A hand-worked diaphragm valve needs a screw that turns the knob's motion into a 0.6 mm stroke in less than one turn, stops by itself when open, and can't be wound out of the valve. Its bonnet, of 304 stainless steel, has a 10 mm bore that ends at a shoulder, from which a greased M8 x 1 thread runs 10.8 mm up to the top; measured from that shoulder, the plastic button to be pushed lies 3.5 mm below when open, and the knob's 6 mm hole, 13 mm deep, starts 12.5 mm above, with an M4 set screw 6 mm further up. Gas at the rated 17 bar pushes back with about 480 N. Each cabinet has nine, which makes 1,800 a year, used indoors at 10 to 40 °C and outside the gas.

At 1 mm pitch the 0.6 mm stroke takes 0.6 of a turn, and so fine a thread holds its place under load.

Below the thread is a collar 9.8 mm across and 3.5 mm high. It fills the space over the button when the valve is open, so it stops on the bonnet's shoulder there and can never pass the thread. The stem must then go in from below, and its 5.96 mm shank slips through the M8 thread.

Between collar and thread a relief of 6.4 mm diameter and 2 mm length lets the threading tool run out. It is the weakest section under the gas load: 480 N / 32 mm² = 15 MPa.

The shank's flat is 6 mm long, with full round above and below. The set screw therefore keeps the knob from turning and from pulling off.

The stem is turned from 17-4PH, which is harder than the 304 bonnet, so the two are less likely to seize than two like steels.

CAD program (OpenSCAD, mm):

```openscad
// Stem. z = 0 is the collar's underside; when the valve is open, the bonnet's shoulder lies at z = 3.5.

$fn = 96;

RELIEF_DEEP = 1.6;
SHANK = 6;
SHANK_L = 12;
SHANK_FLAT = 2.4;
SET_Z = 6;
BUTTON_D = 10;
STEM = 8;
STEM_COLLAR = 3.5;
STEM_L = 16;
FINE = 1;
CHAMFER = 0.5;

// A box between two values on each axis.
module block(x, y, z) {
    translate([x[0], y[0], z[0]])
        cube([x[1] - x[0], y[1] - y[0], z[1] - z[0]]);
}

d = STEM;
collar_d = BUTTON_D - 0.2;
collar = STEM_COLLAR;
length = STEM_L;

relief_r = (d - RELIEF_DEEP * FINE) / 2;
relief_top = collar + 2 * FINE;
shank_r = (SHANK - 0.04) / 2;
top = length + SHANK_L;

difference() {
    rotate_extrude()
        polygon([
            [0, 0],
            [collar_d / 2, 0],
            [collar_d / 2, collar],
            [relief_r, collar],
            [relief_r, relief_top],
            [d / 2, relief_top],
            [d / 2, length - CHAMFER],
            [d / 2 - CHAMFER, length],
            [shank_r, length],
            [shank_r, top - CHAMFER],
            [shank_r - CHAMFER, top],
            [0, top]
        ]);

    block([SHANK_FLAT, SHANK], [-SHANK, SHANK],
          [length + SET_Z - SHANK / 2, length + SET_Z + SHANK / 2]);
}
```
